- Lower half of a folding quadcopter arm: closes the lead channel, supports the motor and stands on the ground.
- Datum: hinge axis x 0, motor axis x 20, floor z 0; mm.
- Upper half: 6.8 wide, joins at z 11.5; its 3.1 boss at x 9 comes down to z 9.7 and takes a 1.4 x 4 screw from below.
- Hinge: post 5.0, collar below at z 9.0.
- A sprung tooth, nose radius 0.5, rests 3.7 from the hinge axis when free. This part must push it out by 0.3 at both ends of the fold and 0.6 between. At the ends it bears 51.5° either side of the -x direction.
- Motor: can 6.0, bottom at z 7.5; two 0.6 leads leave its underside and rise into the arm.
- A guard with a bore of 8.1 is pushed up over this part and must stay on in flight. Its collar then sits on the upper half, with its lower face at z 11.6. Its stirrup slips round the lead duct: the opening is 4.6 wide and reaches 5.7 from the motor axis.
- Load: 15 N sideways at the motor.
- 400,000 a year.

One ABS moulding can be cover, cam and foot, because all three are formed in the direction of the hinge.

**Cam.** The eye's rim has a radius of 4.3 mm, which lifts the tooth by 0.6 mm. Two notches with 25° flanks let it drop to 0.3 mm at each end, so the tooth still presses there and pulls the arm against its stop. Both notches are alike, so the same piece serves all four corners.

**Motor seat.** The can stands on a ledge at z 7.5. Below it the foot is hollow for the leads, which turn and rise through a 2.2 mm wide duct beside the can.

**Foot.** It tapers to a 2.2 mm toe, so the guard finds its way on. Near the joint two catches, 0.3 mm high with ramps below, hold the guard's collar up.

The screw's seat is thickened by a 0.5 mm pad, because the upper half's boss enters it by as much.

The model, in FreeCAD:

```python
"""Arm cover."""

import math

import FreeCAD as App
import Part
from FreeCAD import Vector

ARM_LENGTH = 20  # hinge axis to rotor axis
SEAM = 11.5  # joint face of the arm's upper half and this cover
WALL = 1
LEAD_IN = 0.3
CLEAR_D = 1.6
BOSS_D = 3.1
POST_D = 5
HINGE_PLAY = 0.2
EYE_R = 4.3
CAM_HALF, CAM_FLANK, CREST_R = 51.5, 25, 0.4  # degrees from the cam's middle to the tooth at a stop; slope of both flanks
NOTCH_R, NOTCH_W = 3.65, 1.2  # floor of the notch beside each flank
CLICK, PRELOAD, TOOTH_R = 0.6, 0.3, 0.5  # the crest pushes the sprung tooth out by CLICK, each flank at its stop by PRELOAD
ARM_W, ARM_H, ARM_WALL = 6.8, 2.4, 1.1  # height each side of the seam
ARM_BOTTOM = SEAM - ARM_H
ARM_SCREW_X = 9
ARM_PAD_D, ARM_PAD_H = 4.6, 0.5  # the arm's boss enters the cover by as much as this pad stands out
POD_D = 8.2
DUCT_W, DUCT_OUT, DUCT_Z = 2.2, 4.6, 5.4  # way for the leads beside the can
DUCT_COVER = (DUCT_OUT + WALL, DUCT_W + 2.2 * WALL)  # its outside keys the guard
CATCH, CATCH_H, CATCH_RAMP_H, CATCH_FROM, CATCH_ARC = 0.3, 0.5, 1.1, 65, 30  # the collar snaps over one on each side of the foot
FOOT = [(POD_D / 2, SEAM), (4.04, 6.5), (3.6, 3.8), (2.3, 2.0)]  # radius and z
TOE_D = 2.2
MOTOR_D = 6
MOTOR_L = 15
MOTOR_FACE_Z = 22.5
ORIGIN, Y, Z = Vector(0, 0, 0), Vector(0, 1, 0), Vector(0, 0, 1)


def turned(x, y, angle):
    return App.Rotation(Z, angle).multVec(Vector(x, y, 0))


def section_point(r, z):
    """A point of a half section, on the side towards the hinge so that the seams fall in the duct."""
    return Vector(-r, 0, z)


def polygon(points):
    return Part.Face(Part.makePolygon(points + points[:1]))


def arm_plan(inset=0.0):
    """The eye and the beam of an arm or its cover."""
    r, y = EYE_R - inset, ARM_W / 2 - inset
    x = math.sqrt(r**2 - y**2)
    eye = Part.Arc(Vector(x, y, SEAM), Vector(-r, 0, SEAM), Vector(x, -y, SEAM)).toShape()
    beam = Part.makePolygon([Vector(x, -y, SEAM), Vector(ARM_LENGTH, -y, SEAM), Vector(ARM_LENGTH, y, SEAM), Vector(x, y, SEAM)])
    return Part.Face(Part.Wire([eye] + beam.Edges))


def cam_notches():
    """Two notches in the cover's eye leave a cam between them, the same on both sides, so that all four arms click alike."""
    slope = math.radians(CAM_FLANK)
    nose_r = EYE_R - CLICK + PRELOAD + TOOTH_R  # centre of the tooth's nose where it bears at a stop
    flank = lambda r: (nose_r - TOOTH_R / math.cos(slope) - r) / math.tan(slope)
    corners = [(EYE_R + 0.3, flank(EYE_R + 0.3)), (NOTCH_R, flank(NOTCH_R)), (NOTCH_R, NOTCH_W), (EYE_R + 0.3, NOTCH_W + 0.5)]
    notch = polygon([turned(*corner, 180 + CAM_HALF) for corner in corners]).extrude(Vector(0, 0, SEAM))
    return [notch, notch.mirror(ORIGIN, Y)]


def cover_room():
    """Inside the foot: the can stands on a ledge, and its leads turn under it and rise in a duct."""
    can_r, ledge_z = MOTOR_D / 2, MOTOR_FACE_Z - MOTOR_L
    foot_r, foot_z = FOOT[-1]
    profile = [(0, SEAM), (0, foot_z), (0.9, foot_z + 0.2), (foot_r - 0.5, foot_z + 1), (can_r - 0.4, FOOT[2][1] + 0.4), (can_r - 0.35, ledge_z),
               (can_r + 0.02, ledge_z), (can_r + 0.06, SEAM - 0.4), (can_r + 0.2, SEAM)]
    room = polygon([section_point(*p) for p in profile]).revolve(ORIGIN, Z, 360)

    def duct_section(grow, z):
        x0, x1, y = -DUCT_OUT - grow, grow, DUCT_W / 2 + grow
        return Part.makePolygon([Vector(x0, -y, z), Vector(x1, -y, z), Vector(x1, y, z), Vector(x0, y, z), Vector(x0, -y, z)])

    grow = (SEAM - DUCT_Z) * math.tan(math.radians(1))
    duct = Part.makeLoft([duct_section(0, DUCT_Z), duct_section(grow, SEAM)], True)
    return room.fuse(duct).translated(Vector(ARM_LENGTH, 0, 0))


def make_duct():
    length, width = DUCT_COVER
    bottom = DUCT_Z - WALL

    def section(inset, z):
        x0, x1, y = 1 - length, -1, width / 2 - 1
        centres = [(x1, y), (x0, y), (x0, -y), (x1, -y)]
        arcs = [Part.makeCircle(1 - inset, Vector(cx, cy, z), Z, 90 * i, 90 * i + 90) for i, (cx, cy) in enumerate(centres)]
        edges = []
        for i, arc in enumerate(arcs):
            edges += [Part.makeLine(arcs[i - 1].Vertexes[-1].Point, arc.Vertexes[0].Point), arc]
        return Part.Wire(edges)

    inset = (ARM_BOTTOM - bottom) * math.tan(math.radians(1))
    duct = Part.makeLoft([section(0, ARM_BOTTOM), section(inset, bottom)], True, True)
    return duct.makeChamfer(LEAD_IN, [e for e in duct.Edges if e.CenterOfMass.z < bottom + 0.01])


def make_foot():
    foot_z = FOOT[-1][1]
    points = [section_point(*p) for p in FOOT]
    side = Part.makeLine(points[0], points[1])
    curve = Part.BSplineCurve()
    curve.interpolate(Points=points[1:], InitialTangent=points[1] - points[0], FinalTangent=section_point(-1, -0.8))
    toe = [FOOT[-1], (TOE_D / 2, foot_z - 0.7), (TOE_D / 2 - 0.1, 0.3), (TOE_D / 2 - 0.4, 0), (0, 0), (0, SEAM), FOOT[0]]
    rest = Part.makePolygon([section_point(*p) for p in toe])
    foot = Part.Face(Part.Wire([side, curve.toShape()] + rest.Edges)).revolve(ORIGIN, Z, 360)

    corners = [(CATCH, 0), (-0.1, 0), (-0.1, -CATCH_H - CATCH_RAMP_H), (CATCH, -CATCH_H)]
    profile = polygon([Vector(FOOT[0][0] + x, 0, FOOT[0][1] + z) for x, z in corners])
    profile.rotate(ORIGIN, Z, CATCH_FROM)
    catch = profile.revolve(ORIGIN, Z, CATCH_ARC)
    return foot.fuse([catch, catch.mirror(ORIGIN, Y)]).removeSplitter()


def make_arm_cover():  # hinge axis at x 0, motor axis at x 20, floor at z 0
    eye_r = (POST_D + HINGE_PLAY) / 2
    rotor = Vector(ARM_LENGTH, 0, 0)

    cover = arm_plan().extrude(Vector(0, 0, -ARM_H))
    cover = cover.makeChamfer(0.3, [e for e in cover.Edges
                                    if abs(e.CenterOfMass.z - ARM_BOTTOM) < 0.01 and abs(abs(e.CenterOfMass.y) - ARM_W / 2) < 0.01])
    pad = Part.makeCone(ARM_PAD_D / 2 - 0.3, ARM_PAD_D / 2, ARM_PAD_H, Vector(ARM_SCREW_X, 0, ARM_BOTTOM - ARM_PAD_H))
    cover = cover.fuse([make_foot().translated(rotor), make_duct().translated(rotor), pad]).removeSplitter()

    cover = cover.cut(arm_plan(ARM_WALL).extrude(Vector(0, 0, ARM_WALL - ARM_H)))
    cover = cover.fuse(Part.makeCylinder(EYE_R, ARM_H, Vector(0, 0, ARM_BOTTOM))).removeSplitter()
    cover = cover.cut(cam_notches()).removeSplitter()
    cover = cover.makeFillet(CREST_R, [e for e in cover.Edges
                                       if e.BoundBox.ZLength > ARM_H - 0.01 and e.CenterOfMass.x < 0
                                       and math.hypot(e.CenterOfMass.x, e.CenterOfMass.y) > EYE_R - 0.1 and abs(e.CenterOfMass.y) > 1])
    cover = cover.cut(cover_room())

    sink = 0.7 * LEAD_IN
    eye_hole = Part.makeCylinder(eye_r, ARM_H + 2, Vector(0, 0, ARM_BOTTOM - 1))
    eye_sink = Part.makeCone(eye_r + sink, eye_r, sink / math.tan(math.radians(30)), Vector(0, 0, ARM_BOTTOM))
    cover = cover.cut(eye_sink).cut(eye_hole)

    floor_z = ARM_BOTTOM + ARM_WALL
    screw_hole = Part.makeCylinder(CLEAR_D / 2, 4, Vector(ARM_SCREW_X, 0, floor_z - 3))
    counterbore = Part.makeCylinder(BOSS_D / 2 + 0.05, ARM_PAD_H + 1, Vector(ARM_SCREW_X, 0, floor_z - ARM_PAD_H))
    return cover.cut(counterbore).cut(screw_hole)


result = make_arm_cover()
Part.show(result)
```
